- Hollow joint between a toy car's body and an axle pod. It turns 180° and back; 200,000 a year.
- Datum: joint centre, x outward along the axis.
- Body case, split lengthwise: bores of 18.2 mm ending at x = 0 and 11.4 mm from -24 to -20.4. In one half a rib fills x = -7.3 to -3.3, down to 13.6 across; on each side it ends 1.55 short of the split, which leaves room for half the thickness of a 3 mm stop. It must hold the joint in and stop it at both ends of travel.
- Drive gear: x = -17.5 to -10.5, bore 13.1 with flats 11.5 apart.
- Pod: a split socket 13.1 wide and 12.9 high, tilted 22.8° to the axis, ending 29.5 from the datum. Ribs 0.9 high cross it at 23.5 to 25.7.
- Four 1.1 mm motor leads pass through and must not be tugged at the motors.
- Loads: 1.1 N m bending, 0.6 N m drive torque; also a 1 m drop.

Bending is the main load, and the wires want the middle. Between the bearings the part is a tube, 13 mm outside and 7.5 inside, with a modulus of 192 mm³. The 1.1 N m then gives 6 MPa, which leaves glass-filled nylon a wide margin for drops.

An 18 mm ring and an 11.2 mm tail run in the two bores. A second ring sits behind the case's rib, so the rib holds the joint in with 0.1 mm each side. Between the rings stands a 3 mm lug that meets the rib at either end of the half turn. At 0.6 N m it takes about 80 N.

Flats drive the gear, and a groove behind it takes a circlip. Outside, a 13 mm square tongue leaves at 22.8°. The socket is slightly low, so it clamps the tongue, and grooves engage its ribs.

The wire channel opens to one side, so the mould forms it directly and only the bore needs a slide. A comb across it grips the leads.

CAD program (CadQuery, mm):

```python
"""Neck spigot. It runs on its outer ring and on its tail; the inner ring takes the pull."""

from math import atan2, degrees, radians, tan
import cadquery as cq

WHEEL_D = 102
WHEELBASE = 280
SEAM_HEIGHT = 49
NECK_X = 88  # the joint centre, from the middle of the body
NECK_TILT = 25  # the neck axes point outward and up, so that the body rises as it rolls over
AXLE_RISE = WHEEL_D / 2 - SEAM_HEIGHT
POD_PITCH = degrees(atan2(AXLE_RISE, WHEELBASE / 2 - NECK_X))
NECK_BEND = POD_PITCH - NECK_TILT
DRAFT = 1
TONGUE, TONGUE_L, TONGUE_GROOVE, GROOVE_DEPTH, CHANNEL = 13, 29.5, (23.4, 25.8), 1, 6.5
SPIGOT_D, SPIGOT_BORE, SPIGOT_L, SPIGOT_FLATS = 13, 7.5, 24, 11.4
NECK_GEAR_X = -17.5  # the back of its teeth
CIRCLIP_GROOVE_D = 12.4
CIRCLIP_T = 1
JOURNAL_D, JOURNAL_X, TAIL_D, TAIL_X = 18, (-3.2, 0), 11.2, -19.9
THRUST_RING_D, THRUST_RING_X = 17.4, (-10.1, -7.4)
STOP_LUG_T = 3
COMB_X, COMB_PITCH = (20.4, 22), 2.4
BEVEL_FACE = 7
MOTOR_WIRE = 1.1
WIRE_SQUEEZE = 0.1


def both_sides(half):
    """A plan outline from its left half."""
    return [*[(x, -y) for x, y in half if y], *half[::-1]]


def rectangle(x0, x1, y0, y1):
    return [(x0, y0), (x1, y0), (x1, y1), (x0, y1)]


def slab(plan, z0, z1, draft=DRAFT):
    """A plan outline raised from z0 to z1; it narrows by the draft on the way, up or down."""
    height = z1 - z0
    if draft == 0 or (draft > 0 and height > 0):
        return cq.Workplane("XY", origin=(0, 0, z0)).polyline(plan).close().extrude(height, taper=draft)
    # lofted, so that the corners stay sharp
    start = cq.Wire.makePolygon([cq.Vector(x, y, z0) for x, y in plan], close=True)
    end = start.offset2D(-abs(height) * tan(radians(draft)), "intersection")[0]
    return cq.Workplane(obj=cq.Solid.makeLoft([start, end.translate(cq.Vector(0, 0, height))]))


def turned(profile):
    """A profile of (radius, place along the axis) revolved about X."""
    return cq.Workplane("XZ").polyline([(s, -r) for r, s in profile]).close().revolve(360, (0, 0, 0), (1, 0, 0))


def wire_slot(x0, x1, y, wire, floor, mouth):
    """A slot along X that squeezes a lead's insulation."""
    half = (wire - WIRE_SQUEEZE) / 2
    return slab(rectangle(x0, x1, y - half, y + half), floor, mouth, -0.6)


def wire_channel():
    """Open to one side; across it stands a comb that grips the four motor leads, two in each slot."""
    half = CHANNEL / 2
    comb = slab(rectangle(*COMB_X, -half - 1, half + 1), -half - 1, MOTOR_WIRE + 0.3, 0.6)
    for side in (1, -1):
        comb = comb.cut(wire_slot(COMB_X[0] - 1, COMB_X[1] + 1, side * COMB_PITCH / 2, MOTOR_WIRE, -MOTOR_WIRE, half))
    channel = slab(rectangle(3, TONGUE_L + 2, -half, half), -half, TONGUE, -DRAFT).cut(comb)
    return channel.rotate((0, 0, 0), (0, 0, 1), NECK_BEND)


def spigot_bore():
    return turned([(0, 4.5), (SPIGOT_BORE / 2 - 0.25, 4.5), (SPIGOT_BORE / 2, -SPIGOT_L), (SPIGOT_BORE / 2, -SPIGOT_L - 0.5), (0, -SPIGOT_L - 0.5)])


r, ring, tail, half = SPIGOT_D / 2, JOURNAL_D / 2, TAIL_D / 2, TONGUE / 2
groove = (NECK_GEAR_X - CIRCLIP_T - 0.15, NECK_GEAR_X)
profile = [(0, -SPIGOT_L), (tail - 0.3, -SPIGOT_L), (tail, -SPIGOT_L + 0.3), (tail, TAIL_X), (r, TAIL_X + 0.3), (r, groove[0]), (CIRCLIP_GROOVE_D / 2, groove[0]), (CIRCLIP_GROOVE_D / 2, groove[1]), (r, groove[1])]
for d, (x0, x1) in ((THRUST_RING_D, THRUST_RING_X), (JOURNAL_D, JOURNAL_X)):
    profile += [(r, x0), (d / 2, x0 + 0.2), (d / 2, x1 - 0.2), (r, x1)]
profile += [(r, 6), (0, 6.6)]
tongue = both_sides([(1, half), (TONGUE_GROOVE[0], half), (TONGUE_GROOVE[0], half - GROOVE_DEPTH), (TONGUE_GROOVE[1], half - GROOVE_DEPTH), (TONGUE_GROOVE[1], half), (TONGUE_L, half)])

part = slab(tongue, 0, half, 0.6).union(slab(tongue, 0, -half, 0.6)).rotate((0, 0, 0), (0, 0, 1), NECK_BEND)
part = part.cut(turned([(ring - 0.3, -4), (2 * ring, -4), (2 * ring, 0.5), (ring - 0.3, 0.1)]))
part = part.union(turned(profile))
for side in (1, -1):
    part = part.cut(slab(rectangle(-SPIGOT_L - 1, NECK_GEAR_X + BEVEL_FACE + 0.05, -r, r), side * SPIGOT_FLATS / 2, side * ring, 0))
part = part.union(slab(rectangle(THRUST_RING_X[1] - 0.5, JOURNAL_X[0] + 0.5, 0.4 - ring, 1 - r), -STOP_LUG_T / 2, STOP_LUG_T / 2, 0))  # the stop lug
part = part.cut(spigot_bore()).cut(wire_channel())

result = part
```
